Design the pinion for a 200 rpm gear motor giving 0.55 N m. The motor's shaft points down; it is 6 mm across with a flat 2.5 mm from its axis, and measured up from its tip the flat is 10 mm long, ending at the motor's boss. The mating wheel has 34 teeth of module 0.8, with its axis 21.6 mm away, and normally lies between 5.2 and 7.4 mm. To disengage, it lifts toward the motor, and it must be fully free once its underside reaches 7.8 mm. To engage, a light spring drops it back on to the pinion with the teeth in any position. The pinion must not creep along the shaft. It runs in grease inside a closed housing, 5,000 a year.

Dropping into mesh is the awkward part, so the upper end of the teeth gets the attention. The centre distance calls for 20 teeth. They run from 4.7 to 7.4 mm, covering the wheel's face and leaving 0.4 mm of free lift. A small 45° cone, 1.1 mm deep, is sunk into each gap at the top. It thins the tooth ends toward their tips, so the falling wheel finds less flat metal to rest on.

The tooth force is only 0.55 / 0.008 = 69 N, so the narrow face left below the points is enough in sintered steel.

Under the teeth, an 11.8 mm hub reaches down to the shaft's tip. Its side has a flat with an M3 thread that faces the shaft's own flat, and a set screw there stops any creep. About 3 mm of wall gives the thread six turns. The D-shaped bore is 6.1 mm and stays as sintered.

CAD program (build123d, mm):

```python
"""Motor pinion. The tip of the motor's shaft is at z = 35, and the motor is above."""

from math import acos, cos, degrees, pi, radians, sin, tan
from build123d import *

LOOSE = 0.1
MOTOR_MESH = (0.8, 20, 34)
THINNING = 0.06
TOOTH_LEAD = 2.5
MOTOR_PINION_Z = (35, 39.7, 42.4)
FLAT = 2.5
PINION_HUB = (11.8, 5.6)
MOTOR_SHAFT = 6
PINION_BORE = (MOTOR_SHAFT + LOOSE, FLAT + LOOSE / 2)


def polar(r, angle):
    return Vector(r * cos(radians(angle)), r * sin(radians(angle)))


CUT = Mode.SUBTRACT


def rounds(d, z0, z1, at=((0, 0),), taper=0, mode=Mode.ADD, plane=Plane.XY):
    """Round bosses or holes, d across at z0, that run to z1 and narrow by the taper."""
    h = abs(z1 - z0)
    base = Plane((0, 0, z0), x_dir=(1, 0, 0), z_dir=(0, 0, z1 - z0))
    one = Solid.make_cone(d / 2, d / 2 - h * tan(radians(taper)), h, base) if taper else Solid.make_cylinder(d / 2, h, base)
    add([plane * Pos(*p) * one for p in at], mode=mode)


def prism(sketch, z0, z1, taper=0, mode=Mode.ADD, plane=Plane.XY):
    """The sketch at z0, drawn to z1 and narrowing by the taper."""
    solid = Solid.extrude(Pos(0, 0, z0) * sketch.face(), (0, 0, z1 - z0))
    if taper:
        solid = solid.draft([f for f in solid.faces() if abs(f.normal_at().Z) < 0.5], Plane((0, 0, z0), z_dir=(0, 0, z1 - z0)), taper)
    add(plane * solid, mode=mode)


def d_section(d, flat):
    with BuildSketch() as s:
        Circle(d / 2)
        split(bisect_by=Plane.YZ.offset(flat), keep=Keep.BOTTOM)
    return s.sketch


def gear(module, teeth, shift=0, turn=0, addendum=1):
    """Involute outline, 20 degrees, with a tooth toward turn."""
    pitch, base = module * teeth / 2, module * teeth / 2 * cos(radians(20))
    root, tip = pitch + module * (shift - 1.25), pitch + module * (shift + addendum)
    involute = lambda r: tan(acos(base / r)) - acos(base / r)
    half = lambda r: degrees((pi / 2 + 2 * shift * tan(radians(20)) - THINNING) / teeth + involute(pitch) - involute(r))
    low = max(base, root + 0.28 * module)
    radii, edges = [low + (tip - low) * f for f in (0, 0.12, 0.35, 0.65, 1)], []
    for k in range(teeth):
        a, step = turn + 360 * k / teeth, 360 / teeth
        rise, fall = [polar(r, a - half(r)) for r in radii], [polar(r, a + half(r)) for r in radii[::-1]]
        edges += [Edge.make_spline(rise), Edge.make_three_point_arc(rise[-1], polar(tip, a), fall[0]), Edge.make_spline(fall),
                  Edge.make_three_point_arc(fall[-1], polar(root, a + step / 2), polar(low, a + step - half(low)))]
    return Face(Wire(edges))


def tip_d(module, teeth, shift=0):
    return module * (teeth + 2 + 2 * shift)


def motor_pinion_blank():
    with BuildPart() as p:
        prism(d_section(*PINION_HUB), *MOTOR_PINION_Z[:2])
        prism(gear(*MOTOR_MESH[:2]), *MOTOR_PINION_Z[1:])
        prism(d_section(*PINION_BORE), *MOTOR_PINION_Z[::2], mode=CUT)
    return p.part


PINION_SCREW_Z = MOTOR_PINION_Z[1] - 1.8
TOOTH_GAPS = [polar(tip_d(*MOTOR_MESH[:2]) / 2 - 0.3, 360 * (k + 0.5) / MOTOR_MESH[1]) for k in range(MOTOR_MESH[1])]

with BuildPart() as p:
    add(motor_pinion_blank())
    rounds(TOOTH_LEAD, MOTOR_PINION_Z[2], MOTOR_PINION_Z[2] - 1.1, TOOTH_GAPS, 45, CUT)  # points the teeth that the clutch wheel drops on
    rounds(3, 0, 7, [(0, PINION_SCREW_Z)], mode=CUT, plane=Plane.YZ)

result = p.part
```
